We need the base for a printed angle sensor in a rotation stage that is cooled to 4 K in vacuum. A polyimide film with resistor tracks, 20 mm across and with three tails reaching out to 23.8 mm, is bonded on its front. A wiper presses on the film with up to 0.3 N a finger, so the base must stay flat. It is glued into a recess in a bare titanium plate, 24.1 mm across and 0.5 mm deep, and must end flush with it. From the axis, three tinned wire ends come through at x -2, 0 and 2 mm, y 11 mm, and none may touch the plate. The plate's central opening is 11 mm, and the parts passed through it during assembly measure 10.8 mm. Baking reaches 120 °C. Yearly need: 300.

The wire ends pass a bare metal plate, so the base itself has to insulate, and it must stay flat from baking to 4 K. Alumina does both. It shrinks less than titanium, by about 0.02 mm over this diameter, which the 0.1 mm of play in the recess absorbs.

The ring is one thickness, 0.5 mm, so it can be made from cast tape and fired, with only the rim ground, to 24 mm. It is bonded and never pressed in, as thin ceramic would crack.

The centre hole is 11 mm, level with the plate's opening. Three 0.6 mm holes pass the wire ends and leave 0.5 mm of ceramic to the rim.

The model, in OpenSCAD:

```openscad
// Sensor ring.

$fn = 96;

centre_d = 11;                              // passes the 10.8 mm parts during assembly
ring_d = 24;
ring_t = 0.5;
pad_pitch = 2;
pad_hole_d = 0.6;
pad_hole_y = 11;
pad_holes = [for (i = [-1, 0, 1]) [i * pad_pitch, pad_hole_y]];
eps = 0.01;

module hole(d) {
    translate([0, 0, -ring_t - eps])
        cylinder(d = d, h = ring_t + 2 * eps);
}

difference() {
    translate([0, 0, -ring_t])
        cylinder(d = ring_d, h = ring_t);
    hole(centre_d);
    for (p = pad_holes)
        translate(p)
            hole(pad_hole_d);
}
```
